A robot's wrist turns between two cheeks. One side hangs on the reducer; your part carries the other side in a ball bearing and lets the wiring in.

Datum is the wrist's machined side face, counted outward. The wrist has a 33 H7 bore there and four M3 threads on a rectangle of 20 × 35. The bearing, 50 mm bore, lies from 3 to 9 mm in the cheek. It must not be loaded along the axis, as the reducer fixes the wrist's place.

At 9.5 mm a cable drum is fastened to your part by two M3 screws, 40.5 apart. Two 3.5 mm leads pass through the middle into the wrist. An M4 earth terminal is needed there as well.

Radial load is up to 700 N, swinging ±135° at up to 565°/s. 400 a year.

The part has to be a journal outside and open inside, so I make it a cup, turned from 7075-T6 and then slotted, drilled and tapped.

Its 50 mm land runs out to 9.5 mm with 0.02 mm of play, so it slides in the bearing and puts no thrust on it. At 700 N the pressure is 700 / (50 × 6) = 2.3 MPa. A 33 mm pilot, 4 mm deep, centres it in the wrist.

The ring is 10 mm thick round a 30 mm bore. That is enough for the four M3 screws, whose heads are sunk 3.2 mm so that the drum lies flat, and for the drum's two tapped holes between them.

The cup's floor is 4 mm thick. A slot of 21 × 9 mm, off centre, lets the leads through, and beside it there is room for a tapped M4 hole for the earth terminal.

The part in CadQuery (millimetres):

```python
"""Trunnion. Z points outward along the axis that the wrist turns about; the wrist's side face, from which the brief counts, is at z = 33."""

import cadquery as cq

CLOSE_FIT = 0.02
LEAD_IN = 0.5
CLEARANCE = {3: 3.4}
BEARING_J5_BORE = 50
FORE_DECK = 42
WRIST_DRUM = FORE_DECK + 0.5
WRIST_LEFT = 33
TRUNNION_PILOT, TRUNNION_BORE, TRUNNION_FLOOR, TRUNNION_SCREWS, TRUNNION_SINK, WRIST_EARTH = 33, 30, 4, (20, 35), 3.2, (-5, 2)

pilot = (
    cq.Workplane("XY", origin=(0, 0, WRIST_LEFT - TRUNNION_FLOOR))
    .circle((TRUNNION_PILOT - CLOSE_FIT) / 2)
    .extrude(TRUNNION_FLOOR)
    .faces("<Z").edges().chamfer(LEAD_IN)
)

trunnion = (
    cq.Workplane("XY", origin=(0, 0, WRIST_LEFT))
    .circle((BEARING_J5_BORE - CLOSE_FIT) / 2)
    .extrude(WRIST_DRUM - WRIST_LEFT)
    .faces("<Z").edges().chamfer(LEAD_IN)
    .faces(">Z").edges().chamfer(0.3)
    .union(pilot)
)

# bore, down to the floor
trunnion = (
    trunnion.faces(">Z").workplane(origin=(0, 0, 0))
    .circle(TRUNNION_BORE / 2)
    .cutBlind(WRIST_LEFT - WRIST_DRUM)
    .faces(">Z").edges(cq.selectors.RadiusNthSelector(0)).chamfer(1)
)

# slot
slot = (
    cq.Workplane("XY", origin=(0, -8.2, WRIST_LEFT - TRUNNION_FLOOR - 1))
    .box(21, 9, TRUNNION_FLOOR + 1, centered=(True, True, False))
    .edges("|Z").fillet(4)
)
trunnion = trunnion.cut(slot)

# screws
trunnion = (
    trunnion.faces(">Z").workplane(origin=(0, 0, 0))
    .rarray(*TRUNNION_SCREWS, 2, 2)
    .cboreHole(CLEARANCE[3], 6, TRUNNION_SINK)
)

# drum screws, M3
trunnion = (
    trunnion.faces(">Z").workplane(origin=(0, 0, 0))
    .pushPoints([(0, 40.5 / 2), (0, -40.5 / 2)])
    .hole(3)
)

# earth, M4
trunnion = (
    trunnion.faces(">Z").workplane(origin=(0, 0, 0))
    .pushPoints([WRIST_EARTH])
    .hole(4)
)

result = trunnion
```
